On the travelling head of a bag-placing module, two air tubes and a bundle of leads run to a cylinder that rises and falls 150 mm with every bag, 450 times an hour. They need a fixed point where the moving loop ends.

- Hold all three lines side by side against an aluminium web, without choking the tubes or chafing the leads.
- Datum: one M4 thread in the web. The lines run up the web. Their centres lie 14 mm to one side of the thread (4 mm tube), and 6 mm (4 mm tube) and 15 mm (5 mm bundle of three loose 2.4 mm leads) to the other.
- The web is flat for 21.5 mm either side of the thread. Its lower edge is 7 mm below the thread, and screw recesses begin 10.5 mm above it.
- The cylinder's fittings pass 26 mm in front of the web.
- The lines must come out for service with a hex key.
- 40 a year, with no money for tooling.

Three lines of two sizes have to be held by one screw, and none may be crushed. I use a comb: a bar of 40 × 10 × 9 mm with a groove for each line, open towards the web.

Each groove is as wide as its line and 0.2 mm shallower than the line stands, so 3.8 mm deep for the tubes and 4.2 mm for the bundle. The bar comes to rest on the web when each line is pinched by 0.2 mm. The groove sets the grip, however hard the screw is tightened, and a 4 mm tube keeps its bore open. The groove bottoms are round, to spread the pressure.

The leads need a shallower groove than a solid 5 mm cable would. Two of them settle on the web against the groove's sides, with the third between them, and so stand only 4.4 mm high. In a groove 4.8 mm deep they would have 0.4 mm to spare and could slide at every stroke. At 4.2 mm deep, it pinches them by 0.2 mm too.

The 40 mm length stays on the web's 43 mm flat. At 9 mm high, the bar has 4.8 mm left over the deepest groove and stands well clear of the passing fittings. A 4.5 mm hole takes the M4 screw.

Acetal is smooth and softer than metal, so the groove edges are kind to lines that flex beside them. At 40 a year it is milled, with the grooves cut from the side.

CAD program (CadQuery, mm):

```python
"""Bridge clamp."""

import cadquery as cq

CLEARANCE = {3: 3.4, 4: 4.5, 5: 5.5, 6: 6.6, 8: 9, 10: 11}
TUBE = 4
THREE_LEADS = 5
LEADS_HEIGHT = 4.4  # three loose 2.4 mm leads settle to this in a groove 5 wide
CLAMP_WIDTH, CLAMP_HEIGHT, CLAMP_PINCH = 10, 9, 0.2
# Each line's place along the bar, its width and its height
BRIDGE_LANES = {"pick down": (14, TUBE, TUBE), "pick up": (-6, TUBE, TUBE), "pick": (-15, THREE_LEADS, LEADS_HEIGHT)}
BRIDGE_CLAMP = 40
length = BRIDGE_CLAMP
lanes = BRIDGE_LANES

clamp = cq.Workplane("XY").box(length, CLAMP_WIDTH, CLAMP_HEIGHT, centered=(True, True, False))
for x, d, height in lanes.values():
    lane = (
        cq.Workplane("XZ")
        .center(x, 0)
        .slot2D(2 * (height - CLAMP_PINCH), d, angle=90)
        .extrude(CLAMP_WIDTH, both=True)
    )
    clamp = clamp.cut(lane)

result = clamp.faces(">Z").workplane(origin=(0, 0, 0)).hole(CLEARANCE[4])
```
